Design the drum that winds the hoist cord of a small claw crane. Distances run forward from the carriage frame's front face.

The drum turns with a 5.95 mm shaft that has a flat 2.25 mm from its centre. A gear on the same shaft ends at 7.2 mm and a retaining clip sits at 23.5. The 1.2 mm nylon cord must run in the plane at 18.5. In that plane a 13 mm pulley turns with its axis 18.4 mm from the shaft's.

The claw drops 160 mm, and at least one full turn must stay on the drum. The shaft gives 0.144 N m at 80 rpm, and 0.58 N m if the motor stalls. We want at least 6 N of pull and 65 to 80 mm/s. Dry indoor running, no grease near the prizes. Two per machine, 600 a year.

Speed sets the core. At 16 mm diameter the cord's centre runs at 8.6 mm radius, which gives 72 mm/s and 0.144 / 0.0086 = 17 N. One turn takes 54 mm, so the drop needs three. The groove is 7 mm wide and holds five turns in one layer, which leaves two on the core.

The flanges are 23 mm across. They stand 3.5 mm above the core and pass the pulley with 0.4 mm to spare. Behind them a 10 mm hub reaches back to the gear and keeps the groove in the cord's plane. The cord goes through a 1.4 mm hole in the front flange, just outside the core, and is knotted behind it.

I turn it from acetal and broach a D-hole through all 16.3 mm. When stalled, the flat presses with about 0.58 N m / 1.3 mm over 1.95 x 16.3 mm, or 14 MPa on average, which acetal bears.

The model, in OpenSCAD:

```openscad
// Spool. From its outer face; the cord is knotted behind the hole in the flange.

$fn = 96;

GEAR_GAP = 1.2;
GEAR_W = 6;
SHAFT = 6;
FLAT = 2.25;
FLAT_PLAY = 0.03;
SPOOL_CORE = 16;
SPOOL_D = 23;
SPOOL_W = 10;
CORD_Y = -18.5;

SPOOL_L = -CORD_Y + SPOOL_W / 2 - GEAR_GAP - GEAR_W;
SPOOL_FLANGE = 1.5;
SPOOL_HUB = 10;
SPOOL_HOLE = [1.4, SPOOL_CORE / 2 + 0.8];  // diameter, and how far out

eps = 0.01;

// Revolves a half section of [diameter, z] corners about z.
module lathe(points) {
    rotate_extrude()
        polygon([for (p = points) [p[0] / 2, p[1]]]);
}

// A D-shaped bar to cut a D-hole, its flat toward +x.
module keyed(length, d = SHAFT, flat = FLAT + FLAT_PLAY) {
    translate([0, 0, -eps])
        linear_extrude(length + 2 * eps)
            difference() {
                circle(d = d);
                translate([flat, -d / 2]) square(d);
            }
}

difference() {
    lathe([
        [0, 0],
        [SPOOL_D, 0],
        [SPOOL_D, SPOOL_FLANGE],
        [SPOOL_CORE, SPOOL_FLANGE],
        [SPOOL_CORE, SPOOL_W - SPOOL_FLANGE],
        [SPOOL_D, SPOOL_W - SPOOL_FLANGE],
        [SPOOL_D, SPOOL_W],
        [SPOOL_HUB, SPOOL_W],
        [SPOOL_HUB, SPOOL_L],
        [0, SPOOL_L]
    ]);
    keyed(SPOOL_L);
    translate([SPOOL_HOLE[1], 0, -eps])
        cylinder(d = SPOOL_HOLE[0], h = SPOOL_FLANGE + 2 * eps);
}
```
